- Function: turns a screw's rotation into the pull and push that bends a robot thumb.
- Screw: hardened steel, 4 mm diameter, 0.7 mm lead. Its axis is the datum.
- Housing: aluminium 7075. It has a window 6.4 mm wide, with its floor 4.2 mm from the axis. Along the floor, side grooves widen it to 8.8 mm over a height of 1.5 mm. The nut enters through a gap 8.2 mm long and 8.8 mm wide at the motor's end. With the thumb straight, the rear 4.1 mm of the nut stand in this gap.
- Travel: 9.6 mm. The window's end wall is the stop for the bent thumb.
- Link: 3 mm thick, on a 2 mm pin 7 mm from the axis, on the side away from the floor. A 3 mm pin, fixed in the bracket on which the thumb bends, stands at the link's other end, 5.8 mm ahead. Seen from the housing it travels with the nut, 7.3 mm from the axis at both ends of the travel and 8 mm at mid-stroke.
- Worst load: 460 N along the screw, thumb straight, pushing toward the motor.
- Greased; 600 a year.

The link pushes 7 mm off the screw, so 460 N also tips the nut with 460 × 7 = 3.2 N m. That must go into the housing and not into the thread. The nut therefore stands on a foot 8.6 mm wide and 1.44 mm thick, which runs in the grooves with 0.03 mm of play above and below. When the load tips it, the front end of the foot is held down by the groove walls, which cover 3.6 mm of its length with the thumb straight.

Phosphor bronze runs well on the hardened screw, and block, foot and fork are milled from one piece. At 7.7 mm long it drops through the 8.2 mm gap and carries eleven turns of thread.

A 3.2 mm slot takes the link, leaving cheeks of 1.55 mm. The 2 mm pin is pressed into a seat reamed 0.02 mm under size. The fork is stepped back in front, so it passes the fixed 3 mm pin by about 0.3 mm at mid-stroke.

The model, in FreeCAD:

```python
"""Thumb nut. A crosshead on a foot. X is the screw's axis, away from the motor. The foot is on top here: the window's floor lies at +Z.

With 460 N from the link, the front end of the foot lifts off the floor with 550 N, which puts 140 MPa in the grooves' 7075 walls.
"""

import FreeCAD as App
import Part
from FreeCAD import Vector

LINK_GAP = 3.2
DOWEL_D = 2
SEAT_UNDER = 0.02
DOWEL_SEAT = DOWEL_D - SEAT_UNDER
SCREW_D = 4
WINDOW_W, WINDOW_FLOOR, WINDOW_R, GUIDE_PLAY = 6.4, 4.2, 1.1, 0.03
NUT_L = 8
NUT_W = WINDOW_W - 0.1
NUT_R = WINDOW_R + 0.1
NUT_PIN, NUT_FORK, FORK_END, FORK_BEVEL = -1.7 - 7j, -4.4, -9.3, 1
THUMB_NUT_L, THUMB_FORK_TO, THUMB_NUT_STEP, NUT_FOOT_W = 7.7, 2.2, -5.5, 8.6
GROOVE_H = 1.5
LEFT = Vector(-1, 0, 0)
FRONT = Vector(0, -1, 0)
PAST = 1  # how far the cutting tools reach past the part


NUT_HOLES = [
    Part.makeCylinder(SCREW_D / 2, NUT_L + 2 * PAST, Vector(NUT_L / 2 + PAST, 0, 0), LEFT),
    Part.makeCylinder(DOWEL_SEAT / 2, NUT_W + 2 * PAST, Vector(NUT_PIN.real, NUT_W / 2 + PAST, NUT_PIN.imag), FRONT),
]
THUMB_NUT_FROM = NUT_L / 2 - THUMB_NUT_L
NUT_FOOT_Z = (WINDOW_FLOOR - GROOVE_H + GUIDE_PLAY, WINDOW_FLOOR - GUIDE_PLAY)


def fork_slot(nut):
    """Takes the link's slot out of the nut."""
    return nut.cut(Part.makeBox(4 * NUT_L, LINK_GAP, NUT_L, Vector(-2 * NUT_L, -LINK_GAP / 2, NUT_FORK - NUT_L)))


rear, front, (under, over) = THUMB_NUT_FROM, NUT_L / 2, NUT_FOOT_Z
blocks = []
for width, low in ((NUT_W, FORK_END), (NUT_FOOT_W, under)):
    block = Part.makeBox(THUMB_NUT_L, width, over - low, Vector(rear, -width / 2, low))
    upright = [e for e in block.Edges if e.BoundBox.ZLength > 0.1]
    blocks.append(block.makeFillet(NUT_R, upright))
nut = blocks[0].fuse(blocks[1]).removeSplitter()

# the fork is stepped back from the link's fixed 3 mm pin, and bevelled for the rubber boot over the thumb's root
profile = [
    (rear - PAST, over + PAST),
    (rear - PAST, FORK_END + FORK_BEVEL + PAST),
    (rear + FORK_BEVEL + PAST, FORK_END - PAST),
    (THUMB_FORK_TO - FORK_BEVEL - PAST, FORK_END - PAST),
    (THUMB_FORK_TO, FORK_END + FORK_BEVEL),
    (THUMB_FORK_TO, THUMB_NUT_STEP),
    (front + PAST, THUMB_NUT_STEP),
    (front + PAST, over + PAST),
]
points = [Vector(x, -NUT_FOOT_W, z) for x, z in profile]
side = Part.Face(Part.makePolygon(points + points[:1]))
nut = nut.common(side.extrude(Vector(0, 2 * NUT_FOOT_W, 0)))

nut = fork_slot(nut)
for hole in NUT_HOLES:
    nut = nut.cut(hole)

result = nut.removeSplitter()
Part.show(result)
```
